A waffle stick maker's lid must stay shut while batter pushes it up with 30 N at the front, yet open with a thumb pull of 10 to 30 N. This part turns on a 4.6 mm bar on the lid, between collars 34.4 mm apart, and has to stay wherever it is put while the lid is open. With the lid shut it hangs down in a recess 37 mm wide and catches a ledge on the base: measured from the bar's axis, the ledge's front face is 3.7 mm behind, its lower edge is 26.8 mm below, and its underside runs level for 0.5 mm, then rises to the rear at 39°. The place is warm and steamy. It must go on the bar without tools or loose fasteners, and 100,000 are made a year.

Snapping on a bar, gripping it and springing past a ledge all suit one tough, springy moulding, and steam must not soften it, so I choose POM.

The eye is a C with a 4.4 mm bore. It is 0.2 mm tight on the bar, so friction holds the latch in place. Its 4.1 mm mouth snaps over the bar. From the eye a strip 1.6 mm thick, which stands 0.2 mm out past it, runs down to the hook. The hook's tip passes 26.22 mm from the axis and the level part of the ledge's underside reaches out to 27.13 mm, so it has to spring 0.9 mm to get past. A ramp on the nose starts that movement. The catching face is raked by 26° to match the ledge, so load pulls it further in.

At 30 N the strip bends under 30 x 3.3 / 14.5 = 7 MPa. Below the hook, a dimpled lip gives the thumb its hold.

The thumb pull settles the material and the thickness. Moisture hardly softens POM but warmth does: it has a modulus of about 2,700 MPa at 20 °C and 1,800 MPa at 60 °C. The strip bends over a length of 22 mm, its second moment of area is 34 x 1.6³ / 12 = 11.6 mm⁴, and ledge and thumb together bend it with a mean squared lever of 32 mm². Springing 0.9 mm then takes 0.9 x 2,700 x 11.6 / (22 x 32) = 40 N along the strip cold, and 26.7 N warm. With a friction of 0.25 on the raked face the thumb feels 0.58 of that, 23 N cold and 15.5 N warm. The eye's grip adds less than 3 N, so the pull stays within the 10 to 30 N.

A 1.4 mm strip in PA6 opens too easily. Moist PA6 has only about 1,000 MPa, so the thumb feels 6 N and less than 1 N of grip, over 3 N short of the 10 N needed. In POM the same strip gives 6 x 2.7 = 16 N cold but only 6 x 1.8 = 11 N warm, which is too close to the limit. The extra 0.2 mm is on the outside, so the hook keeps its place on the ledge and the C of the eye gets no stiffer to snap on.

In the mould the latch leans by 27°, one degree more than the rake, so the hook draws without a slide.

The model, in OpenSCAD:

```openscad
// Latch. Its eye is sprung on the bar. The hook's ramp rides under the ledge, and its tip springs up behind it.

$fn = 96;
eps = 0.01;

BAR_D = 4.6;
LATCH_W = 34;
LATCH_L = 38;
LATCH_T = 1.6;
THUMB_R = 30;
EYE_R = 3.9;
EYE_MOUTH = 4.1;
EYE_GRIP = 0.2;
LATCH_OUT = 0.2;  // how far the strip stands out past the eye
HOOK_AT = 28;
HOOK_H = 3.7;
HOOK_RAKE = 26;
HOOK_RAMP = 2;
LATCH_LEAN = 27;  // it lies in its mould leaning by LATCH_LEAN

// A convex sketch at height z0, drawn to z1. It narrows on the way, or widens if the draft is negative.
module drafted(z0, z1, draft) {
    hull() {
        translate([0, 0, z0])
            linear_extrude(eps) children();
        translate([0, 0, z1 - eps])
            linear_extrude(eps) offset(delta = -(z1 - z0) * tan(draft)) children();
    }
}

// The outer face of the latch (y, z), from its eye to the thumb lip.
back = -EYE_R - LATCH_OUT;
latch_back = [[0, -EYE_R], [-2 - EYE_R, back], [-HOOK_AT - 3, back], [-LATCH_L - 1, back - 3]];

inner = LATCH_T - EYE_R - LATCH_OUT;
tip = HOOK_AT - HOOK_H * tan(HOOK_RAKE);
nose = tip + HOOK_RAMP * tan(30);
top = inner + HOOK_H + HOOK_RAMP;
heel = nose + 0.5 + (top - inner) * tan(LATCH_LEAN + 1);
section = concat(latch_back, [
    [-LATCH_L - 1, inner - 3],
    [-heel, inner],
    [-nose - 0.5, top],
    [-nose, top],
    [-tip, inner + HOOK_H],
    [-HOOK_AT, inner],
    [-2 - EYE_R, inner],
    [0.5 - EYE_R, 1.8],
    [0, 0]
]);
mouth = [
    [-EYE_MOUTH / 2 + 0.45, 0],
    [EYE_MOUTH / 2 - 0.45, 0],
    [EYE_MOUTH / 2 + 2.35, 5],
    [-EYE_MOUTH / 2 - 2.35, 5]
];
reach = LATCH_L * cos(LATCH_LEAN) - 2.5;

module plan() {
    offset(r = 5) offset(delta = -5)
        intersection() {
            translate([0, THUMB_R - reach]) circle(THUMB_R, $fn = 360);
            square([LATCH_W + 0.2, 2 * reach + 2], center = true);
        }
}

module latch() {
    intersection() {
        rotate([LATCH_LEAN, 0, 0])
            difference() {
                rotate([90, 0, 90])
                    linear_extrude(2 * LATCH_W, center = true)
                        difference() {
                            union() {
                                circle(EYE_R);
                                polygon(section);
                            }
                            circle((BAR_D - EYE_GRIP) / 2);
                            polygon(mouth);
                        }
                translate([0, 3 - LATCH_L, -1.1]) sphere(3);  // the dimple in the thumb lip
            }
        drafted(-25, 5, 0.6) plan();
    }
}

latch();
```
